Round the front of a skate's cuff, a strap must join a lever's 4 mm cross pin on one side to a spring-loaded steel catch on the other, hold 200 N, and adjust by at least 40 mm. Seen from above, with x across the boot and y toward the heel, the pin is at (-64.3, 76.6), the catch at (59.9, 76.6), and the way round the cuff passes (-47.5, 51), (0, 27.6) and (45, 49.5). The lever's cheeks are 22.2 mm apart; the catch has a lip 15 mm wide and 0.8 mm thick, and the strap's free end is pushed in under it through a gap just under 3 mm high. It is used outdoors from -10 to 50 °C, 50,000 a year.

To adjust in steps and be pushed in by hand, the strap carries teeth that slope toward its free end and stand upright against the pull. There are 18 at 3 mm pitch. With the catch on the second, the other 16 take up 48 mm.

It is nylon 6, 15 mm wide and 1.6 mm thick, a little thinner at the edges for draft: 200 N gives about 9 MPa. The teeth are 1.1 mm high, so one tooth bears 200 / (15 x 1.1) = 12 MPa. Together that is 2.7 mm, which passes the gap. The tip is bevelled on its back to find the way in.

At the lever an eye, 7.6 mm across, turns on the pin. Lugs on it widen the strap to 21.8 mm and keep it midway between the cheeks. I mould it in the curve that it takes round the cuff, so it lies there without strain. The two-plate mould opens across the width, along the teeth, and needs no slides.

The model, in FreeCAD:

```python
"""Strap."""

from math import radians, sin, tan

import FreeCAD as App
import Part
from FreeCAD import Vector

X, Z = Vector(1, 0, 0), Vector(0, 0, 1)

DRAFT = 0.6
BUCKLE_Z, SEAT_X, SEAT_Y, SEAT_TURN = 142, 53.8, 67.5, 18
LEVER_SEAT = App.Placement(Vector(-SEAT_X, SEAT_Y, BUCKLE_Z), App.Rotation(Z, 90 + SEAT_TURN))
RECEIVER_SEAT = App.Placement(
    Vector(SEAT_X, SEAT_Y, BUCKLE_Z), App.Rotation(X, 180) * App.Rotation(Z, -90 + SEAT_TURN)
)
SHEET = 1.5
BUCKLE_W = 25.2
PIN_BORE = 4.25
LEVER_Y = 7.3
LEVER_TURN = -27
STRAP_PIN = (10.7, 5.3)
LEVER_AT = LEVER_SEAT * App.Placement(Vector(0, LEVER_Y, 0), App.Rotation(Z, LEVER_TURN))
STRAP_W, STRAP_T, STRAP_Y, EYE_D = 15, 1.6, 3, 7.6
TOOTH_PITCH, TOOTH_H, TEETH, CATCH_X = 3, 1.1, 18, 10.5  # drawn on the second tooth; the others take up 48


def at(place, x, y):
    spot = place.multVec(Vector(x, y, 0))
    return Vector(spot.x, spot.y, 0)


def heading(start, end):
    return (end - start).normalize()


def drafted(place, outline):
    """Half the strap's width of an outline, given as a function of the lean."""
    wires = []
    for z in (0, STRAP_W / 2):
        points = [p + Vector(0, 0, z) for p in outline(z * tan(radians(DRAFT)))]
        wires.append(Part.makePolygon(points + points[:1]))
    solid = Part.makeLoft(wires, True, True)
    solid.Placement = place
    return solid


def tooth(lean):
    face = STRAP_T / 2 - lean
    corners = [(-lean, 0), (-2.4, 0), (-2.4, face - 0.1), (-0.4, face + TOOTH_H), (-lean, face + TOOTH_H)]
    return [Vector(x, y, 0) for x, y in corners]


def lead_in(lean):
    back = STRAP_Y - STRAP_T / 2 + lean
    corners = [(tip - 4.5, back - 0.5), (tip + 1, back - 0.5), (tip + 1, back + 0.9)]
    return [at(RECEIVER_SEAT, *p) for p in corners]


def lug_outline(z):
    """The lug's section at height z, its two outer corners rounded."""
    lean = z * tan(radians(DRAFT))
    corners = [
        (Vector(1.4, PIN_BORE / 2 + 0.1, z), 0),
        (Vector(1.1, EYE_D / 2 - 0.35, z), 0.3),
        (Vector(-1.1, EYE_D / 2 - 0.35, z), 0.3),
        (Vector(-1.4, PIN_BORE / 2 + 0.1, z), 0),
    ]
    bends = []
    for i, (corner, radius) in enumerate(corners):
        before = heading(corner, corners[i - 1][0])
        after = heading(corner, corners[(i + 1) % len(corners)][0])
        half = before.getAngle(after) / 2
        inward = (before + after).normalize()
        corner = corner + inward * (lean / sin(half))
        if radius:
            r = radius - lean
            run = r / tan(half)
            bends.append([corner + before * run, corner + inward * (r / sin(half) - r), corner + after * run])
        else:
            bends.append([corner])

    edges = []
    for i, bend in enumerate(bends):
        if len(bend) == 3:
            edges.append(Part.Arc(*bend).toShape())
        edges.append(Part.LineSegment(bend[-1], bends[(i + 1) % len(bends)][0]).toShape())
    return Part.Wire(edges)


eye, tip = at(LEVER_AT, *STRAP_PIN), CATCH_X + 2 * TOOTH_PITCH
round_cuff = [(-47.5, 51), (-29, 35.5), (0, 27.6), (29, 37), (45, 49.5)]
tail = at(RECEIVER_SEAT, tip, STRAP_Y), at(RECEIVER_SEAT, -10, STRAP_Y)
pull = at(LEVER_SEAT, -8, 3.7), eye
curve = Part.BSplineCurve()
curve.interpolate(
    Points=[tail[1], *(Vector(x, y, 0) for x, y in round_cuff[::-1]), pull[0]],
    InitialTangent=heading(*tail),
    FinalTangent=heading(*pull),
)
straight = Part.LineSegment(*tail).toShape()
bow = curve.toShape()
path = Part.Wire([straight, bow, Part.LineSegment(*pull).toShape()])

# the upper half: a drafted band, swept over-wide and trimmed flat
low, high = -1, STRAP_W / 2 + 1
low_face, high_face = (STRAP_T / 2 - z * tan(radians(DRAFT)) for z in (low, high))
across = Z.cross(heading(*tail))
section = [
    tail[0] + across * x + Z * z
    for x, z in [(-low_face, low), (low_face, low), (high_face, high), (-high_face, high)]
]
strap = path.makePipeShell([Part.makePolygon(section + section[:1])], True, False, 1)
strap = strap.common(Part.makeBox(200, 200, STRAP_W / 2, Vector(-100, -100, 0)))

for k in range(1, TEETH + 1):
    edge, along = straight, k * TOOTH_PITCH
    if along > straight.Length:
        edge, along = bow, along - straight.Length
    u = edge.getParameterByLength(along)
    way = edge.tangentAt(u)
    spot = App.Placement(edge.valueAt(u), App.Rotation(way, Z.cross(way), Z, "ZXY"))
    strap = strap.fuse(drafted(spot, tooth))

eye_top = EYE_D / 2 - STRAP_W / 2 * tan(radians(DRAFT))
strap = strap.fuse(Part.makeCone(EYE_D / 2, eye_top, STRAP_W / 2, eye))
strap = strap.cut(drafted(App.Placement(), lead_in))

# lugs on the eye centre the strap between the lever's cheeks
lug = Part.makeLoft([lug_outline(0), lug_outline(BUCKLE_W / 2 - SHEET - 0.2)], True, True)
lug.Placement = App.Placement(eye, App.Rotation(Z, 90 + SEAT_TURN))
strap = strap.fuse(lug).removeSplitter()

strap = strap.fuse(strap.mirror(Vector(0, 0, 0), Z))
strap = strap.cut(Part.makeCylinder(PIN_BORE / 2, STRAP_W, eye - Z * (STRAP_W / 2)))

result = strap.removeSplitter()
Part.show(result)
```
